Every gripper for a robot cell needs a place for its type, payload and mass, readable from outside in a dusty hall. The part lies on the flat outer face of a 160 mm wide aluminium cover, over a wall 4 mm thick with four 4.1 mm holes at the corners of a 100 × 56 mm rectangle, and is held by 4 mm blind rivets that grip 4.5 to 6.5 mm in all. It carries no load; 30 are needed a year.

The rivets decide the thickness. With the 4 mm wall, a 1 mm plate makes a grip of 5 mm, inside their range.

The plate measures 112 × 68 mm, so each rivet's centre is 6 mm from both edges and the 8.4 mm rivet heads stay on the plate. That leaves the field between the rivets free for text, and the cover's width is not filled.

Its four holes are 4.2 mm, slightly larger than those in the cover, so small errors in pitch don't stop a rivet. The corners are rounded to 2 mm so that they don't catch a sleeve or a cloth.

Sheet of 5052 resists corrosion and needs no paint. Outline and holes are cut by laser in one go, and no bend is needed.

CAD program (FreeCAD, mm):

```python
"""Rating plate.

The origin is the middle of the cover's lower edge, on its outer face: y points up the cover, z out of it.
The plate's middle stands RATING_UP above that edge.
"""

import FreeCAD as App
import Part
from FreeCAD import Vector

RATING_W, RATING_HEIGHT, RATING_T, RATING_UP = 112, 68, 1, 116
RIVET_W, RIVET_HEIGHT, RIVET_HOLE = 100, 56, 4.1


def row(pitch, count):
    return [(k - (count - 1) / 2) * pitch for k in range(count)]


RIVETS = [(x, RATING_UP + y) for x in row(RIVET_W, 2) for y in row(RIVET_HEIGHT, 2)]


def make_rating_plate():
    plate = Part.makeBox(RATING_W, RATING_HEIGHT, RATING_T,
                         Vector(-RATING_W / 2, RATING_UP - RATING_HEIGHT / 2, 0))
    corners = [e for e in plate.Edges
               if abs(e.Vertexes[0].Z - e.Vertexes[-1].Z) > RATING_T / 2]
    plate = plate.makeFillet(2, corners)
    holes = [Part.makeCylinder(RIVET_HOLE / 2 + 0.05, RATING_T + 2, Vector(x, y, -1))
             for x, y in RIVETS]
    return plate.cut(holes)


result = make_rating_plate()
Part.show(result)
```
